Two battery blocks, 36 N together, stand in cradles on this bottom panel, which comes off with the side cover of a battery case. With x from the case's left side, y from its front and z from its underside, the cover's wall has its inner face at x = 194.8 and its rear wall's inner face at y = 326.8. The fixed floor ends at x = 119, and in front at y = 47. Its edge has slots 13.5 mm long at y = 95, 185 and 275, open from x = 116 and up to z = 3.1, through the foot of a lip 5.5 mm high. Tray and cover enter sideways and slide 4 mm forward together. The underside slides on a bay's floor, so it must stay flat. Plan for 20,000 a year.

The tray has to hang from the floor's edge on one side and from the cover on the other. It is a 1.2 mm sheet of galvanised steel DX51D, joggled and blanked in a die, with one flange folded on the brake.

That flange is 15 mm high and stands against the inside of the cover's wall, where spot welds join them. The tray's free edges keep 0.4 mm from the floor and the rear wall.

On the left, three tongues step up 1.5 mm and pass through the slots. They reach about 4.6 mm over solid floor beyond each slot, so the tray's left side rests on the floor when the case is carried. Each tongue is 8.7 mm wide, and its toe slides behind the lip and stops the tray from moving outward. Nothing reaches below the flat underside.

The model, in CadQuery:

```python
"""Cover tray."""

from math import cos, radians, sin, tan
import cadquery as cq

W = 196
T, R = 1.2, 1.2  # sheet and inside bend radius
BEND = T + R
GAP = 0.4
CORNER = 1
SEAM = 119
WING = 47
COVER_END = 328
JOG, JOG_ANGLE, TONGUE = 1.5, 30, 8  # a tongue's step, its ramp and its reach
SLOT = 13.5
SLOT_YS = (95, 185, 275)
SHIFT = 4
TOE = 3.8
EAR_H = 15

x0, y0, y1 = SEAM + GAP, WING + GAP, COVER_END - T - GAP


def flange(x, y0, y1, height):
    """A square bend up from the bottom, with its outer face at x and round corners at the top."""
    return (
        cq.Workplane("XZ", origin=(x, y0, 0))
        .moveTo(-BEND - 1, 0)
        .lineTo(-BEND, 0)
        .tangentArcPoint((BEND, BEND))
        .lineTo(0, height)
        .lineTo(-T, height)
        .lineTo(-T, BEND)
        .tangentArcPoint((-R, -R))
        .lineTo(-BEND - 1, T)
        .close()
        .extrude(y0 - y1)
        .faces(">Z")
        .edges("|X")
        .fillet(CORNER)
    )


def tongue(x, y, width):
    """A joggled tongue that leaves the sheet's edge at x and steps inward, to go behind its neighbour."""
    angle = radians(JOG_ANGLE)
    run, rise = sin(angle), 1 - cos(angle)  # of a bend with radius 1
    ramp = -(BEND + R) * tan(angle / 2) - JOG / tan(angle)
    return (
        cq.Workplane("XZ", origin=(x, y, 0))
        .moveTo(-TONGUE, JOG)
        .lineTo(ramp, JOG)
        .tangentArcPoint((R * run, -R * rise))
        .lineTo(-BEND * run, BEND * rise)
        .tangentArcPoint((BEND * run, -BEND * rise))
        .lineTo(1, 0)
        .lineTo(1, T)
        .lineTo(0, T)
        .tangentArcPoint((-R * run, R * rise))
        .lineTo(ramp + BEND * run, JOG + T - BEND * rise)
        .tangentArcPoint((-BEND * run, BEND * rise))
        .lineTo(-TONGUE, JOG + T)
        .close()
        .extrude(width / 2, both=True)
        .edges("|Z")
        .edges("<X")
        .fillet(CORNER)
    )


def seam_hook(y):
    """A tongue of the cover for the slot at y. Its toe slides forward behind the shell's lip, and keeps the cover from swinging out"""
    width = SLOT - SHIFT - 2 * GAP
    tip, heel = x0 - TONGUE, y - SHIFT / 2 - width / 2
    toe = (
        cq.Workplane("XY", origin=(0, 0, JOG))
        .polyline(
            [
                (tip, heel - SHIFT),
                (x0 - BEND, heel - SHIFT),
                (x0 - BEND, heel - T),
                (tip + TOE, heel - T),
                (tip + TOE, heel + 2 * CORNER),
                (tip, heel + 2 * CORNER),
            ]
        )
        .close()
        .extrude(T)
        .edges("|Z")
        .edges("<Y")
        .fillet(CORNER)
    )
    return tongue(x0, y - SHIFT / 2, width).union(toe)


tray = (
    cq.Workplane("XY", origin=(x0, y0, 0))
    .box(W - T - BEND - x0, y1 - y0, T, centered=False)
    .edges("|Z")
    .edges("<X")
    .fillet(CORNER)
    .union(flange(W - T, y0, y1 - BEND, EAR_H))
)
for y in SLOT_YS:
    tray = tray.union(seam_hook(y))

result = tray
```
